- Fills the gap between a folded flange and the top plate of a welded frame, at each screw.
- The gap is 1.5 mm by design, but anything from 0.5 to 2.5 mm once the frame is welded. The fitter sees which only when the panel is in place.
- Datum: the axis of the M4 screw, which is already started by then.
- Flat land round the screw: 7.5 mm to the plate's edge on one side, 10 mm to the flange's edge on the other. At four of the screws the flange ends nearer: 8 mm away on the bottle cradle, 7 mm on the electronics plate.
- Screws are tightened to 2 N m, about 2,500 N.
- It stays in for good, indoors.
- 14 to a robot, 280 a year.

A closed washer would mean taking the screw out again and holding the panel up. So this is a 14 mm square with a 4.5 mm slot from its centre to one edge, and it slides in round the started screw.

Half the square is 7 mm, which stays inside the 7.5 mm land and ends flush with the flange of the electronics plate. Even if only the 8 mm round the screw carries, the slot leaves about 25 mm² there, so the screw presses with 2,500 / 25 = 100 MPa, about half of what 5052-H32 yields at.

Sheet aluminium, 5052, comes in the steps the gap needs. This one is 1.5 mm; the same outline cut from other sheets covers 0.5 to 2.5 mm. At 280 a year the laser cuts them without a punch. The corners are rounded 1 mm and the lot is tumbled, since fitters push them in with their fingers.

The model, in OpenSCAD:

```openscad
// Shim. It slides in along +x, round a screw that is already started.

$fn = 96;

CLEAR = 4.5;  // clearance hole for M4, ISO 273
SHIM_T = 1.5;  // folded parts that stand on the waist plate clear the top plate by a shim, picked from 0.5 to 2.5 to suit the welded frame
SHIM_W = 14;

module shim() {
    linear_extrude(SHIM_T)
        difference() {
            offset(r = 1) square(SHIM_W - 2, center = true);
            hull()
                for (x = [0, SHIM_W])
                    translate([x, 0]) circle(d = CLEAR);
        }
}

shim();
```
